Design the body of a linear axis that moves a fruit picker's mast along a greenhouse robot. Origin: front end, middle, underside; mm.

- Travel 600, carriage 120 long, buffers 25 and 13, end blocks 12 and 20.
- Two profile rails, 20 wide, centred at ±42, with M5 screws every 60 from 22. They must lie straight and parallel.
- Carriage 130 wide, from 34 up.
- End blocks: M5 from below at ±55, and a 4 mm dowel at 10, in the middle of each block's length.
- Robot's top: M6 bolts at 90, 460 and 740, ±14 across. Under each pair lies a shim, 130 across, 30 along and at least 0.46 thick.
- Limit sensors: M3 at 74.5 and 719.5, 15 across.
- Cable shelf on either side: M4 at 48, 288 and 528, 15.5 up.
- Mast about 20 kg; thrust 700 N, peak 2,100 N.
- Water drips in from the crop.
- 40 a year.

The lengths add up to 790 mm. Over that length a U section stiffens itself and shields the rails, and it is the same all along, so I extrude it in 6063-T6. Forty a year use 32 m of profile, which a simple die can serve.

It is 140 wide with 4 mm walls, which leaves 1 mm beside the carriage. The walls are 52 high. The 6 mm floor is tapped right through for the rails' M5 screws.

An extruded floor isn't flat enough for rails, so it comes with 0.5 mm of stock and is milled. The same clamping cuts one side of a small rib, 2 high. The first rail is pushed against it and so lies straight; the second is set from the first.

Nine 7 mm drains, between the rails and beside each, let water out. They lie clear of the shims, and empty into the gap that these leave over the robot's top. The shelf holes go through both walls, so one piece serves left and right. Anodising protects it.

CAD program (build123d, mm):

```python
"""Slide channel."""

import math
from types import SimpleNamespace as Sizes
from build123d import *

CLEAR = {3: 3.4, 4: 4.5, 5: 5.5, 6: 6.6, 8: 9, 10: 11}
SUNK_HEAD = 2.24  # ISO 10642, times the thread
EDGE_BREAK = 0.25  # of cut edges that a hand meets; sheets and channels that are too long for the tumbler are brushed to it
HOUSING_TOP = 600
SLIDE_FRONT = 352
BUFFERS = {"Long": 25, "Medium": 19, "Short": 13}
DATUM = (2.4, 2)
END_DOWEL = (4, 16, 10)
SHIM = (130, 30, 0.46)
SLIDE_Z = HOUSING_TOP + SHIM[2]
RAIL_20 = Sizes(name="Slide", w=20, h=15.5, rows=(0,), pitch=60, screw=5, sink=8.5, screw_l=12, tapped=6, block=(69, 42, 28), holes=(32, 32), thread=5, deep=7)
RAIL_WIDE = Sizes(name="Wide", w=42, h=9.5, rows=(-11.5, 11.5), pitch=40, screw=4, sink=4.5, screw_l=10, tapped=7.1, block=(55, 60, 16), holes=(20, 45), thread=4, deep=5)
RAIL_LONG = Sizes(**vars(RAIL_WIDE) | dict(block=(74, 60, 16), holes=(35, 45)))  # the same rail with its long block, for the lift's overhung load
NUT_16 = Sizes(screw=16, d=28, long=42, flange=(48, 38, 10), pcd=38, thread=5, head=(12, 28, 12), tail=(10, 26, 8), head_name="3001", tail_name="6000", end=10, proud=2)
NUT_12 = Sizes(screw=12, d=24, long=36, flange=(40, 30, 8), pcd=32, thread=4, head=(8, 22, 7), tail=(8, 22, 7), head_name="608", tail_name="608", end=8, proud=0)
NARROW = dict(w=88, wall=3, floor=9, side=56, rails=(0,), axis=41, body=58, roof=71, wings=(30, 40), top=78, cover=28, wing_screw=5, block_y=34, cover_y=12, sensor_y=36, buffer_y=33, groove=(4, 1.5), block_screw=35)
SLIDE = Sizes(name="Slide", w=140, wall=4, floor=6, side=52, rails=(-42, 42), rail=RAIL_20, axis=50, body=68, roof=80, wings=(47, 65), top=86, cover=44, wing_screw=6, block_y=55, cover_y=12, sensor_y=15, buffer_y=34,
              groove=None, block_screw=35, nut=NUT_16, buffers=("Long", "Short"), idle=12, drive=20, carriage=120, block_x=0, wing_x=46, stroke=600, at=221, first_hole=22)
LIFT = Sizes(name="Lift", **NARROW, rail=RAIL_LONG, nut=NUT_16, buffers=("Medium", "Medium"), idle=24, drive=20, carriage=60, block_x=7.5, wing_x=20, stroke=500, at=252, first_hole=40)
REACH = Sizes(name="Reach", **NARROW, rail=RAIL_WIDE, nut=NUT_12, buffers=("Medium", "Short"), idle=10, drive=10, carriage=36, block_x=0, wing_x=0, stroke=280, at=17, first_hole=24)
SENSOR_LEAD_IN, SENSOR_ROOM = 12, 23  # a limit sensor switches about 5 before the buffer is met; room for its lead
for m in (SLIDE, LIFT, REACH):
    m.long = m.idle + sum(BUFFERS[b] for b in m.buffers) + m.carriage + m.stroke + m.drive
    m.x = m.idle + BUFFERS[m.buffers[0]] + m.carriage / 2 + m.at  # the carriage's middle
    m.block_at = m.x + m.block_x
    m.inner, m.deck = m.w / 2 - m.wall, m.floor + m.rail.block[2]
    m.rail_holes = tuple(range(m.first_hole, m.long - m.drive - 5, m.rail.pitch))
    m.rail_screws = [(x, y + v) for x in m.rail_holes for y in m.rails for v in m.rail.rows]
    m.datum = m.rails[0] + m.rail.w / 2
    m.dowels = [(x, END_DOWEL[2]) for x in (m.idle / 2, m.long - m.drive / 2)]
    m.sensors = (m.block_at - m.at - m.rail.block[0] / 2 + SENSOR_LEAD_IN, min(m.block_at - m.at + m.stroke + m.rail.block[0] / 2 - SENSOR_LEAD_IN, m.long - m.drive - SENSOR_ROOM))
    m.wing_y = sum(m.wings) / 2
    m.wing_holes = [(x, y) for x in sorted({-m.wing_x, m.wing_x}) for y in (-m.wing_y, m.wing_y)]
    m.block_holes = [(m.block_x + a * m.rail.holes[0] / 2, y + b * m.rail.holes[1] / 2) for y in m.rails for a in (-1, 1) for b in (-1, 1)]
SLIDE_BOLTS, SLIDE_BOLT_Y, FOOT_TIE_Z = (90, 460, 740), 14, 45
DRAINS = Sizes(d=7, x=(130, 400, 690), y=(-59, 0, 59))
LIFT_HOLE_Y, MOUNT_Y, LIFT_HOLES, REACH_HOLES, REACH_BOLTS = 28, 30, tuple(range(85, 600, 50)), (68, 168), (238, 318)
TABLE = (128, 220, 19)
TABLE_TOP = SLIDE_Z + SLIDE.top + TABLE[2]
REACH_X = 3
GUARD_Z = (TABLE_TOP + 115, TABLE_TOP + 637)
SHELF_SCREWS = (400, 640, 880)
SHELF_SCREW_Z = 616
GUARD_SCREW_X, GUARD_SCREW_Z = [z - TABLE_TOP for z in (GUARD_Z[0] + 40, sum(GUARD_Z) / 2, GUARD_Z[1] - 40)], 16
CHAIN_GUIDE = Sizes(x=169, long=94, high=24, lap=10, screws=28)  # the angle under the beam that bears the chain's fixed run
X, Y, Z = Vector(1, 0, 0), Vector(0, 1, 0), Vector(0, 0, 1)
CUT, BELOW = Mode.SUBTRACT, (Align.CENTER, Align.CENTER, Align.MAX)


def frame(origin=(0, 0, 0), z=Z, x=None):
    return Location(Plane(Vector(origin), x_dir=x, z_dir=z))


def both(*values):
    return [s * v for v in values for s in (-1, 1)]


def block(xs, ys, zs, mode=Mode.ADD):
    with Locations((min(xs), min(ys), min(zs))):
        Box(*(max(v) - min(v) for v in (xs, ys, zs)), align=Align.MIN, mode=mode)


def rods(d, long, ends, out=Z, mode=Mode.ADD):
    """Cylinders that end at these points and lie behind them."""
    with Locations(*[frame(p, out) for p in ends]):
        Cylinder(d / 2, long, align=BELOW, mode=mode)


def holes(d, deep, mouths, out=Z):
    rods(d, deep, mouths, out, CUT)


def sunk_holes(thread, deep, mouths, out=Z):
    head = SUNK_HEAD * thread
    holes(CLEAR[thread], deep, mouths, out)
    with Locations(*[frame(p, out) for p in mouths]):
        Cone(CLEAR[thread] / 2, head / 2, (head - CLEAR[thread]) / 2, align=BELOW, mode=CUT)


def break_mouths(d, mouths, out=Z):
    with Locations(*[frame(p, out) for p in mouths]):
        Cone(d / 2, d / 2 + EDGE_BREAK, EDGE_BREAK, align=BELOW, mode=CUT)


def outline(corners):
    """A face through corners (u, v); a third number rounds the corner, or chamfers it if it is negative."""
    edges, ends = [], []
    for k, (u, v, *size) in enumerate(corners):
        at = Vector(u, v)
        a, b = ((Vector(*corners[i % len(corners)][:2]) - at).normalized() for i in (k - 1, k + 1))
        half, size = math.radians(a.get_angle(b)) / 2, size[0] if size else 0
        back = size / math.tan(half) if size > 0 else -size
        ends.append((at + a * back, at + b * back))
        if size > 0:
            edges.append(Edge.make_three_point_arc(ends[-1][0], at + (a + b).normalized() * (size / math.sin(half) - size), ends[-1][1]))
        elif size:
            edges.append(Edge.make_line(*ends[-1]))
    edges += [Edge.make_line(p[1], q[0]) for p, q in zip(ends, ends[1:] + ends[:1]) if (p[1] - q[0]).length > 1e-6]
    return Face(Wire.combine(edges)[0])


def prism(corners, axis, span, mode=Mode.ADD):
    """Extrudes an outline along X (corners are y, z), Y (x, z) or Z (x, y)."""
    plane = Plane.YZ if axis == X else Plane.XZ if axis == Y else Plane.XY
    extrude(Pos(axis * min(span)) * (plane * outline(corners)), amount=max(span) - min(span), dir=axis, mode=mode)


def channel_section(m, stock=0):
    """With stock it is the section as extruded, whose floor and datum rib are then milled."""
    half, inner, floor = m.w / 2, m.inner, m.floor + stock
    side = [(half, 0, 1), (half, m.side, 1), (inner, m.side, 1), (inner, floor, stock)]
    groove = [(-m.groove[0] / 2, 0), (-m.groove[0] / 2, m.groove[1], 0.5), (m.groove[0] / 2, m.groove[1], 0.5), (m.groove[0] / 2, 0)] if m.groove else []
    rib = [(m.datum + DATUM[0], floor), (m.datum + DATUM[0], m.floor + DATUM[1]), (m.datum - stock / 2, m.floor + DATUM[1]), (m.datum - stock / 2, floor)] if stock else []
    return groove + side + rib + [(-y, *rest) for y, *rest in side[::-1]]


def datum_span(m):
    return m.idle + 1, m.long - m.drive - 1


def end_screws(m, z):
    return [(x, y, z) for x in (m.idle / 2, m.long - m.drive / 2) for y in both(m.block_y)]


def end_screw(m):
    return 3 if m is REACH else 5 if m is SLIDE else 6


m = SLIDE
edge = EDGE_BREAK

with BuildPart() as part:
    prism(channel_section(m), X, (0, m.long))
    if edge:
        chamfer(part.faces().filter_by(Axis.X).edges(), edge)
    block(datum_span(m), (m.datum, m.datum + DATUM[0]), (m.floor, m.floor + DATUM[1]))
    holes(END_DOWEL[0], m.floor, [(*p, m.floor) for p in m.dowels])
    holes(m.rail.screw, m.rail.tapped, [(*p, m.floor) for p in m.rail_screws])
    holes(3, m.floor, [(x, y, m.floor) for x in m.sensors for y in ([m.sensor_y] if m is SLIDE else both(m.sensor_y))])
    sunk_holes(end_screw(m), m.floor, end_screws(m, 0), -Z)
    if m is SLIDE:
        holes(CLEAR[6], m.floor, [(x, y, m.floor) for x in SLIDE_BOLTS for y in both(SLIDE_BOLT_Y)])
        holes(DRAINS.d, m.floor, [(x, y, m.floor) for x in DRAINS.x for y in DRAINS.y])
        holes(4, m.w, [(y - SLIDE_FRONT, m.w / 2, SHELF_SCREW_Z - SLIDE_Z) for y in SHELF_SCREWS], Y)
    elif m is LIFT:
        rows = [(x, y, 0) for x in LIFT_HOLES for y in both(LIFT_HOLE_Y)]
        holes(CLEAR[4], m.floor, rows, -Z)
        break_mouths(CLEAR[4], rows, -Z)  # the mast's back lies open to the hand
        break_mouths(END_DOWEL[0], [(*p, 0) for p in m.dowels], -Z)
        holes(3, m.w, [(x, m.w / 2, GUARD_SCREW_Z) for x in GUARD_SCREW_X], Y)
        for s in (-1, 1):  # both walls are tied to the foot
            sunk_holes(5, m.wall, [(m.idle / 2, s * m.w / 2, FOOT_TIE_Z)], Y * s)
    else:
        sunk_holes(4, m.floor, [(x, y, m.floor) for x in REACH_HOLES + REACH_BOLTS for y in both(MOUNT_Y)])
        for s in (-1, 1):  # the chain guide
            holes(3, 9, [(CHAIN_GUIDE.x - REACH_X + x, s * m.w / 2, m.floor / 2) for x in both(CHAIN_GUIDE.screws)], Y * s)

result = part.part
```
